Six air nozzles blow from each removable wall panel of a cleanroom air shower. The panel also closes the pressurised space behind it, at 375 Pa.

Datum: panel centre on the chamber face; x across, z up.

- Nozzles at x = ±190, z = 409, 29 and -351. Each has a 122 mm ball, put in from behind, and a 150 mm flange in front. Four tabs, 8 x 0.9, pass through the panel 74.5 from the nozzle's axis, at 0, 90, 180 and 270°.
- M5 threaded landings, 7.1 across and 21.2 behind the face, at x = ±330, z = ±160 and ±480. Pins of 5 mm at x = ±330, z = 514 carry the panel while its screws are out.
- Foam tape 5 thick on a frame 24.7 behind the face, to be squeezed to 3.5.
- Side strips start at x = ±318 and cover the screws; their edges bear 20 behind the face.
- Panels above and below leave 1071 of height.
- Two angles 20 x 20 x 1.5, 560 long, are spot welded across the back at z = 219 and -161.
- Wiped with isopropanol. 400 a year.

The face must be flush and smooth while the fixings stay hidden, so I fold a shallow pan with flanges along its sides. The face is 630 x 1065, which leaves seams of about 3 mm. Each side runs back and turns out into a 24 mm flange under the side strip. Its front lies 20 behind the face for the strip's edge, and its back rests on the landings at 21.2. Top and bottom edges fold back just as far, so the whole rim presses the tape to 3.5.

Sheet of 1.21 mm galvanised DX51D, laser-cut, folded and powder coated, suits 400 a year without press tools. The air pushes with 375 x 0.67 m² = 250 N, about 31 N for each of eight screws. It would bow the bare sheet by more than its own thickness, so the two angles behind stiffen the face.

Holes of 124 let the balls through, each with four slots of 2.2 x 8.6 for the tabs. All ten flange holes are 5.8, so the panel can shift 0.4 each way to even its seams. Holes of 6.6 would slip more easily over the pins, but leave the 7.1 landings a rim of only 0.25 to bear on: a screw tightened to 3 kN would press 5.4 mm² of sheet with about 560 MPa and crush it. At 5.8 the rim is 0.65, pressed with about 230 MPa, which the sheet bears. The two pin holes are no larger than the rest: at 6.6 the panel would hang 0.8 low on its pins, and the screws would not enter. At 5.8 it hangs 0.4 low, which the screw holes just allow.

The model, in FreeCAD:

```python
"""Nozzle panel."""

import FreeCAD as App
import Part
from FreeCAD import Vector

LIGHT = 1.21
SHEET = 1.52
STANDOFF_L, FLANGE_STANDOFF_L = 25, 5
SEAT = LIGHT + STANDOFF_L - SHEET
SEAM_LOW, SEAM_HIGH = 662, 1730
GAP = 3
PANEL_EDGE = SEAT + SHEET - FLANGE_STANDOFF_L
PANEL_W = 630
NOZZLE_SPAN = (SEAM_LOW + GAP / 2, SEAM_HIGH - GAP / 2)
FLANGE_W, FLANGE_SCREW_X, FLANGE_PITCH = 24, 330, 320  # the panels are screwed on behind the side strips
NOZZLE_SCREW_ZS = [sum(NOZZLE_SPAN) / 2 + (k - 1.5) * FLANGE_PITCH for k in range(4)]
FLANGE_HOLE = 5.8  # for screws and pins alike; it leaves the 7.1 landings a rim of 0.65
PANEL_PIN_Z = 1710
NOZZLE_PITCH, NOZZLE_TOP = 380, 1605
NOZZLES = [(s * NOZZLE_PITCH / 2, NOZZLE_TOP - row * NOZZLE_PITCH) for row in range(3) for s in (-1, 1)]
SOCKET_TABS = 4
NOZZLE_HOLE, TAB_SLOT, TAB_SLOT_AT = 124, (2.2, 8.6), 74.2  # the nozzles' tabs pass the slots


def middle(span):
    return (span[0] + span[1]) / 2


def length(span):
    return span[1] - span[0]


def outline(*corners):
    """A closed outline with square corners as a face in XY. Each corner is x, y and its radius, 0 for a sharp one."""
    points = [Vector(x, y, 0) for x, y, r in corners]
    arcs, ends = [], []
    for i, (x, y, r) in enumerate(corners):
        p = points[i]
        back = (points[i - 1] - p).normalize()
        ahead = (points[(i + 1) % len(points)] - p).normalize()
        start, end = p + back * r, p + ahead * r
        ends.append((start, end))
        if r:
            centre = p + (back + ahead) * r
            mid = centre - (back + ahead).normalize() * r
            arcs.append(Part.Arc(start, mid, end).toShape())
        else:
            arcs.append(None)
    edges = []
    for i, arc in enumerate(arcs):
        if arc:
            edges.append(arc)
        edges.append(Part.LineSegment(ends[i][1], ends[(i + 1) % len(ends)][0]).toShape())
    return Part.Face(Part.Wire(edges))


def prism(section, reach):
    """Extrudes a section so far to each side of XY."""
    return section.translated(Vector(0, 0, -reach)).extrude(Vector(0, 0, 2 * reach))


def holes(y, points, d, reach=4):
    """Round holes along y that run so far to each side of a level."""
    return [Part.makeCylinder(d / 2, 2 * reach, Vector(x, y - reach, z), Vector(0, 1, 0)) for x, z in points]


def tray(across, along, t):
    """The face of a pan with the bends at two opposite edges."""
    half, root = across / 2, 3 * t
    section = outline(
        (-half, root, 0), (-half, 0, 2 * t), (half, 0, 2 * t), (half, root, 0),
        (half - t, root, 0), (half - t, t, t), (t - half, t, t), (t - half, root, 0),
    )
    return prism(section, along / 2 - 2.5 * t)


def pan(w, h, depth, t, flange):
    """A tray with its face on y = 0 and four edges folded toward +y, relieved at the corners; inside radii are t.

    The two sides turn outward into a flange, given by its width and the y of its back."""
    reach, back = flange
    root = 3 * t
    sides, ends = [tray(w, h, t)], [tray(h, w, t)]
    for s in (-1, 1):
        half = w / 2
        edge = outline(
            (s * half, root, 0), (s * half, back - t, t), (s * (half + reach), back - t, 0),
            (s * (half + reach), back, 0), (s * (half - t), back, 2 * t), (s * (half - t), root, 0),
        )
        sides.append(prism(edge, h / 2 - t - 0.3))
        half = h / 2
        edge = outline((s * half, root, 0), (s * half, depth, 0), (s * (half - t), depth, 0), (s * (half - t), root, 0))
        ends.append(prism(edge, w / 2 - t - 0.3))
    ends = [e.rotated(Vector(0, 0, 0), Vector(0, 1, 0), -90) for e in ends]
    return sides[0].multiFuse(sides[1:] + ends).removeSplitter()


def flanged_panel(span, hole_zs):
    panel = pan(PANEL_W, length(span), PANEL_EDGE, LIGHT, (FLANGE_W, PANEL_EDGE))
    points = [(s * FLANGE_SCREW_X, z - middle(span)) for s in (-1, 1) for z in hole_zs]
    return panel.cut(holes(PANEL_EDGE, points, FLANGE_HOLE))


nozzle_panel = flanged_panel(NOZZLE_SPAN, [*NOZZLE_SCREW_ZS, PANEL_PIN_Z])
nozzle_points = [(x, z - middle(NOZZLE_SPAN)) for x, z in NOZZLES]
cutters = holes(0, nozzle_points, NOZZLE_HOLE)
slot_w, slot_l = TAB_SLOT
for x, z in nozzle_points:
    slot = Part.makeBox(slot_w, 3 * LIGHT, slot_l, Vector(x + TAB_SLOT_AT - slot_w / 2, -LIGHT, z - slot_l / 2))
    for k in range(SOCKET_TABS):
        cutters.append(slot.rotated(Vector(x, 0, z), Vector(0, 1, 0), k * 360 / SOCKET_TABS))

result = nozzle_panel.cut(cutters)
Part.show(result)
```
